This part fixes a 17.5 kg servo motor to a machine. Distances run rearward from the mounting face; angles run anticlockwise from the right, seen from the rear.
- Machine: 130 j6 pilot, 3.5 forward, within 0.05 of the bearing seat; M10 bolts on a 165 circle and M8 screws on a 130 circle, all at 45°.
- Housing: 140 square, with a 25 x 25 notch at each corner that leaves room for the M10 bolts; face at 15.5, bore 120, O-ring 115 x 2; eight M6 ports at radius 70.7, 30° either side of both axes (upper and lower four threaded); 3 mm pin, 3 proud, radius 66.5, 0°.
- Bearing 62 x 16 from 14, H6, standing 0.2 proud; 1.24 kN radial. Its clamp ring is 76 across, with M3 screws, set in sealing thread locker, on a 68 circle at 30°, 150°, 270°.
- Seal 52 x 7 from 5, round a turning 40 mm collar.
- Windings: behind 25, outside radius 40.
- 44 N m reaction; coolant; 100 °C.
- 1,500 a year.

Everything here hangs on one axis: pilot, spigot, seal and bearing. One A356 gravity die casting, turned on both sides and drilled, carries them all, and 1,500 a year pays for the die.

The bearing sits in a 76 mm hub, 7 mm thick round the ring; 1,240 N over 62 x 16 mm is only 1.3 MPa, so bare aluminium will do. The M3 threads leave 1.5 mm to the bearing's bore. Their holes run through to the dish, so the thread locker must also keep coolant out.

Front and rear are hollowed to save metal, which leaves a 6.5 mm web between dish and pocket. Six 4 mm ribs tie the hub to the outer wall. The 8 mm spigot ends at 23.5, short of the windings. Counted from the housing's bore, its O-ring groove is 1.55 deep, which squeezes the 2 mm cord by about a fifth and leaves 3.6 mm of wall beneath.

The screw heads sink 8 mm, below the mounting face. Their recesses and the M8 spot faces cut into the pilot's rim, which still locates on four arcs of about 49° and the short ones between.

The part in FreeCAD (millimetres):

```python
"""Front flange."""

import math
import FreeCAD as App
import Part
from FreeCAD import Vector

FRAME = 140
DRAFT = 1.5
CAST_FILLET = 2
LEAD_IN = 0.5
SPIGOT_PLAY = 0.08
BEARING_FIT = 0.01  # the bearing's bore is H6, 0 to 0.019 over 62, and is drawn at the middle
PITCH = {2.5: 0.45, 3: 0.5, 4: 0.7, 6: 1, 8: 1.25}
TAP_DRILL = {2.5: 2.05, 3: 2.5, 4: 3.3, 6: 5, 8: 6.8}
CLEARANCE = {2.5: 2.9, 3: 3.4, 4: 4.5, 6: 6.6}
DRILL_POINT = 140
GROOVE_DEPTH = 1.55
GROOVE_WIDTH = 2.7
FLANGE_T, FLANGE_CORNER, FLANGE_DRAFT = 15.5, 13, 1
PILOT_D, PILOT_H = 130, 3.5
BOLT_CIRCLE, BOLT_HOLE = 165, 11
FACE_CIRCLE, FACE_THREAD, FACE_THREAD_DEPTH, FACE_SPOT = 130, 8, 10, 12
TIE_R = 70.7
TIE_ANGLE = 30
TIE_THREAD = 6
TIE_BORE, TIE_BORE_DEPTH, TIE_SPOT = 14, 8, 17
DISH_D, DISH_FLOOR_D, DISH_DEPTH, DISH_FILLET = 103, 98, 7.5, 4
BOSS_D, BOSS_AT, BOSS_FILLET = 60, 4.5, 1.2
SEAL_D, SEAL_W, SEAL_AT = 52, 7, 5
WEB_BORE, WEB_AT = 49, 14
FRONT_HUB_D, FRONT_POCKET_D = 76, 110
FRONT_RIBS, FRONT_RIB_AT, RIB = 6, 21, 4
SPIGOT_L, GROOVE_FROM = 8, 2.3
RETAINER_CIRCLE, RETAINER_ANGLE, RETAINER_MOUTH, RETAINER_MOUTH_DEPTH = 68, 30, 3.3, 6
RETAINER_THREAD = 3
RETAINER_THREAD_DEPTH = 11
RETAINER_NIP = 0.2
DOWEL_D = 3
DOWEL_OUT = 3
DOWEL_R = 66.5
DOWEL_PLAY = 0.2
FRONT_BORE = 120
FRONT_BEARING, FRONT_BEARING_AT = (30, 62, 16, 40.3), 14  # 22,000 h at 3000 rpm under 1 kN of belt pull
RETAINER_AT = FRONT_BEARING_AT + FRONT_BEARING[2]
FRONT_HUB_AT = RETAINER_AT - RETAINER_NIP
UP, DOWN = Vector(0, 0, 1), Vector(0, 0, -1)


def polar(r, angle):
    return (r * math.cos(math.radians(angle)), r * math.sin(math.radians(angle)))


def circle_of(count, r, start=0):
    return [polar(r, start + 360 * k / count) for k in range(count)]


def lean(height, angle):
    return height * math.tan(math.radians(angle))


SIDE_TIES = [polar(TIE_R, a) for a in (TIE_ANGLE, 180 - TIE_ANGLE, 180 + TIE_ANGLE, -TIE_ANGLE)]
TOP_TIES = [(y, x) for x, y in SIDE_TIES]
RETAINER_HOLES = circle_of(3, RETAINER_CIRCLE / 2, RETAINER_ANGLE)


def rounded(points):
    """Each corner of a closed outline as (start, middle, end) of its arc; a sharp corner is one point."""
    corners = []
    for before, p, after in zip(points[-1:] + points[:-1], points, points[1:] + points[:1]):
        corner = Vector(p[0], p[1], 0)
        if len(p) == 2:
            corners.append((corner,))
            continue
        u, v = [(Vector(q[0], q[1], 0) - corner).normalize() for q in (before, after)]
        half = math.acos(u.dot(v)) / 2
        middle = (u + v).normalize() * (p[2] / math.sin(half) - p[2])
        corners.append((corner + u * (p[2] / math.tan(half)), corner + middle, corner + v * (p[2] / math.tan(half))))
    return corners


def outline(points):
    """A closed wire through (x, y) points; a third number rounds that corner."""
    corners = rounded(points)
    edges = []
    for a, b in zip(corners, corners[1:] + corners[:1]):
        if len(a) == 3:
            edges.append(Part.Arc(*a).toShape())
        edges.append(Part.LineSegment(a[-1], b[0]).toShape())
    return Part.Wire(edges)


def section(points):
    """The half section of a round piece, from (radius, z) points."""
    return Part.Face(outline(points).rotated(Vector(0, 0, 0), Vector(1, 0, 0), 90))


def rounded_square(side, radius, z):
    h = side / 2
    wire = outline([(h, h, radius), (-h, h, radius), (-h, -h, radius), (h, -h, radius)])
    return wire.translated(Vector(0, 0, z))


def drill_depth(thread, depth):
    """How deep the core hole of a blind thread is, to its shoulder."""
    return depth + 2 * PITCH[thread]


def point_length(d):
    return d / 2 / math.tan(math.radians(DRILL_POINT / 2))


def blind_hole(d, depth, at, way):
    """A drilled hole with its point."""
    point = Part.makeCone(d / 2, 0, point_length(d), at + way * depth, way)
    return Part.makeCylinder(d / 2, depth, at, way).fuse(point)


def tapped_hole(thread, depth, at, way):
    """A blind thread with its core hole."""
    core = blind_hole(TAP_DRILL[thread], drill_depth(thread, depth), at, way)
    return core.fuse(Part.makeCylinder(thread / 2, depth, at, way))


def counterbored_hole(d, length, bore_d, bore_depth, at, way):
    return Part.makeCylinder(d / 2, length, at, way).fuse(Part.makeCylinder(bore_d / 2, bore_depth, at, way))


def spot(d, x, y):
    """Clears the pilot's rim around a hole."""
    return Part.makeCylinder(d / 2, PILOT_H, Vector(x, y, -PILOT_H))


def spigot(d, root, way):
    """The outside of a spigot with its O-ring groove and lead-in, from its root to its end."""
    r = (d - SPIGOT_PLAY) / 2
    floor = d / 2 - GROOVE_DEPTH
    steps = [(r, 0), (r, GROOVE_FROM), (floor, GROOVE_FROM), (floor, GROOVE_FROM + GROOVE_WIDTH), (r, GROOVE_FROM + GROOVE_WIDTH), (r, SPIGOT_L - LEAD_IN), (r - LEAD_IN, SPIGOT_L)]
    return [(radius, root + way * z) for radius, z in steps]


PILOT = [(PILOT_D / 2, 0), (PILOT_D / 2, LEAD_IN - PILOT_H), (PILOT_D / 2 - LEAD_IN, -PILOT_H)]
DISH = [(DISH_D / 2, -PILOT_H), (DISH_FLOOR_D / 2, DISH_DEPTH, DISH_FILLET), (BOSS_D / 2 + lean(DISH_DEPTH - BOSS_AT, 5), DISH_DEPTH, BOSS_FILLET), (BOSS_D / 2, BOSS_AT, BOSS_FILLET)]
FRONT_POCKET = [
    (FRONT_HUB_D / 2, FRONT_HUB_AT),
    (FRONT_HUB_D / 2 + lean(FRONT_HUB_AT - WEB_AT, 2 * DRAFT), WEB_AT, CAST_FILLET),
    (FRONT_POCKET_D / 2 - lean(FLANGE_T + SPIGOT_L - WEB_AT, 2 * DRAFT), WEB_AT, CAST_FILLET),
    (FRONT_POCKET_D / 2, FLANGE_T + SPIGOT_L),
]
FLANGE_BORES = [  # from the hub's face to the boss
    ((FRONT_BEARING[1] + BEARING_FIT) / 2 + LEAD_IN, FRONT_HUB_AT),
    ((FRONT_BEARING[1] + BEARING_FIT) / 2, FRONT_HUB_AT - LEAD_IN),
    ((FRONT_BEARING[1] + BEARING_FIT) / 2, FRONT_BEARING_AT),
    (WEB_BORE / 2, FRONT_BEARING_AT),
    (WEB_BORE / 2, SEAL_AT + SEAL_W),
    (SEAL_D / 2, SEAL_AT + SEAL_W),
    (SEAL_D / 2, BOSS_AT + LEAD_IN),
    (SEAL_D / 2 + LEAD_IN, BOSS_AT),
]


def ribs(inner, outer, count, top, floor):
    """Drafted radial ribs between two radii; they reach 1 into hub, wall and floor."""
    wires = []
    for z in (top, floor - 1):
        grow = lean(top - z, 2 * DRAFT)
        x1, x2, y = inner - 1 - grow, outer + 1 + grow, RIB / 2 + grow
        wires.append(Part.makePolygon([Vector(x1, -y, z), Vector(x2, -y, z), Vector(x2, y, z), Vector(x1, y, z), Vector(x1, -y, z)]))
    rib = Part.makeLoft(wires, True, True)
    return [rib.rotated(Vector(0, 0, 0), Vector(0, 0, 1), 360 * k / count) for k in range(count)]


inset = lean(FLANGE_T, FLANGE_DRAFT)
flange = Part.makeLoft([
    rounded_square(FRAME, FLANGE_CORNER, FLANGE_T),
    rounded_square(FRAME - 2 * inset, FLANGE_CORNER - inset, 0),
], True, True)
flange = flange.cut(Part.makeCylinder(FRONT_POCKET_D / 2 + 1, FLANGE_T + 2, Vector(0, 0, -1)))
profile = section([*PILOT, *DISH, *FLANGE_BORES[::-1], *FRONT_POCKET, *spigot(FRONT_BORE, FLANGE_T, 1)[::-1]])
flange = flange.fuse(profile.revolve(Vector(0, 0, 0), Vector(0, 0, 1), 360)).removeSplitter()
flange = flange.multiFuse(ribs(FRONT_HUB_D / 2, FRONT_POCKET_D / 2, FRONT_RIBS, FRONT_RIB_AT, WEB_AT)).removeSplitter()

holes = []
for x, y in circle_of(4, BOLT_CIRCLE / 2, 45):
    at = Vector(x, y, 0)
    sink = Part.makeCone(BOLT_HOLE / 2 + LEAD_IN, BOLT_HOLE / 2, LEAD_IN, at, UP)
    holes.append(Part.makeCylinder(BOLT_HOLE / 2, FLANGE_T + 1, at, UP).fuse(sink))
for x, y in SIDE_TIES + TOP_TIES:
    holes.append(counterbored_hole(CLEARANCE[TIE_THREAD], FLANGE_T + 1, TIE_BORE, TIE_BORE_DEPTH, Vector(x, y, 0), UP))
    holes.append(spot(TIE_SPOT, x, y))
for x, y in circle_of(4, FACE_CIRCLE / 2, 45):
    holes.append(tapped_hole(FACE_THREAD, FACE_THREAD_DEPTH, Vector(x, y, 0), UP))
    holes.append(spot(FACE_SPOT, x, y))
for x, y in RETAINER_HOLES:
    holes.append(counterbored_hole(TAP_DRILL[RETAINER_THREAD], FRONT_HUB_AT, RETAINER_THREAD, RETAINER_THREAD_DEPTH, Vector(x, y, FRONT_HUB_AT), DOWN))
    holes.append(blind_hole(RETAINER_MOUTH, RETAINER_MOUTH_DEPTH, Vector(x, y, DISH_DEPTH), UP))
holes.append(blind_hole(DOWEL_D + DOWEL_PLAY, DOWEL_OUT + 1, Vector(DOWEL_R, 0, FLANGE_T), DOWN))

for hole in holes:
    flange = flange.cut(hole)

result = flange.removeSplitter()
Part.show(result)
```
